In a toy bee, a slider low in the body must flap two wings on top of it. This part links them. Distances run upward from the middle of the slider's slot at mid stroke.

- The slider is 3 mm thick, with its inner face 2.9 mm to one side of the centreline. It moves 3 mm each way. Its slot is 2.8 mm wide and rises 0.4 mm per mm. A second slider lies opposite and moves the other way.
- Guides of 9.5 x 3.3 mm lie at 5 to 11 mm and at 27 to 31 mm.
- Each wing's lever ends in a 3 mm round knob, 36.8 mm up and 2.9 mm from the centreline. The knobs enter from the sides.
- A wing pushed to its stop can ask for 4 mm of give; the force should stay under 5 N.
- The upper guide belongs to the other half of the body, which closes blind and may start 3 mm off. It has a flared mouth, 13.2 x 7 mm at its rim, which lies at 23 mm.
- 100,000 a year, greased or dry.

Sliding, springing and gripping in one piece suits acetal, moulded flat at 3 mm thick so that the whole outline lies in one parting plane.

A 2.6 mm pin on one side runs in the slot and turns 3 mm of slider travel into 1.2 mm of lift. The foot narrows to 5.5 mm to pass between the sliders. At the top, two side notches 3.2 mm high take the knobs, with 1.8 mm of web between them.

Between the guides, eight staggered slots leave seven beams, 0.85 mm thick, joined by 1 mm bends. Beams and bends together yield about 1 mm per newton, so 4 mm of give costs about 4 N. Bending in a beam is then about 4 N x 3.6 mm / 0.36 mm³ = 40 MPa, which acetal stands for a short push. The end tapers to 3.2 x 0.9 mm, so it enters the flared mouth when the halves start out of line.

The part in CadQuery (millimetres):

```python
"""Wing rod."""

import math
import cadquery as cq

PLAY = 0.15


def step(point, length, degrees):
    return (point[0] + length * math.cos(math.radians(degrees)), point[1] + length * math.sin(math.radians(degrees)))


THROW = 3
SLIDER_Y = 4.4
SLIDER_T = 3
SLIDER_LOW = 52
RETAINER_TOP = SLIDER_LOW - PLAY
WING_HINGE_Y = 12
WING_Z = 18
DIHEDRAL = 12
WING_BARREL = 3
WING_LEVER = 9.3
WING_PLAY = 0.1
ROD_T = 3
ROD_HALF = 4.6
ROD_PIN = 2.6
ROD_PIN_Z = 56.7
RAMP = 0.4
ROD_SPRING = (31, 7, 2, 0.85, 1)  # a serpentine: first slot's y, beams, pitch, beam, bend
ROD_JAW = 3.9
ROD_POINT = (5, 1.6, 0.9)
WING_KNOB = step((WING_HINGE_Y, WING_Z), -WING_LEVER, -DIHEDRAL)
SIDES = (1, -1)


def make_wing_rod():
    """Its serpentine (1 N a mm) gives way when a wing is pushed to its stop; x runs across the body and y downward, with the middle of the slider's slot at y = 56.7."""
    start, beams, pitch, beam, bend = ROD_SPRING
    neck, shoulder, end = SLIDER_Y - SLIDER_T / 2 - PLAY, RETAINER_TOP - THROW * RAMP - 0.2, WING_KNOB[1] - ROD_POINT[0]
    jaw, (_, half, thin) = WING_KNOB[1] - WING_BARREL / 2 - 1, ROD_POINT

    right = [(half, end), (ROD_JAW, jaw), (ROD_JAW, WING_KNOB[1]), (ROD_HALF, WING_KNOB[1]), (ROD_HALF, shoulder), (neck, shoulder), (neck, ROD_PIN_Z + 2.3)]
    rod = cq.Workplane("XY").polyline(right + [(-x, y) for x, y in reversed(right)]).close().extrude(ROD_T / 2, both=True)

    knobs = (
        cq.Workplane("XY")
        .pushPoints([(s * ROD_HALF, WING_KNOB[1]) for s in SIDES])
        .rect(2 * (ROD_HALF - 0.9), WING_BARREL + 2 * WING_PLAY)
        .extrude(ROD_T / 2, both=True)
        .edges("|Z")
        .fillet(0.4)
    )
    slots = (
        cq.Workplane("XY")
        .pushPoints([(bend * (-1) ** k * 2, start + k * pitch) for k in range(beams + 1)])
        .slot2D(2 * (ROD_HALF + bend), pitch - beam)
        .extrude(ROD_T / 2, both=True)
    )
    rod = rod.cut(knobs).cut(slots)

    for s in SIDES:  # the point that finds the funnel
        rod = rod.cut(
            cq.Workplane("YZ")
            .polyline([(end, s * thin / 2), (jaw, s * ROD_T / 2), (end, s * ROD_T / 2)])
            .close()
            .extrude(ROD_HALF, both=True)
        )

    pin = (
        cq.Workplane("YZ")
        .center(ROD_PIN_Z, 0)
        .circle(ROD_PIN / 2)
        .extrude(SLIDER_Y + SLIDER_T / 2)
        .faces(">X")
        .edges()
        .chamfer(0.3)
    )
    return rod.union(pin)


result = make_wing_rod()
```
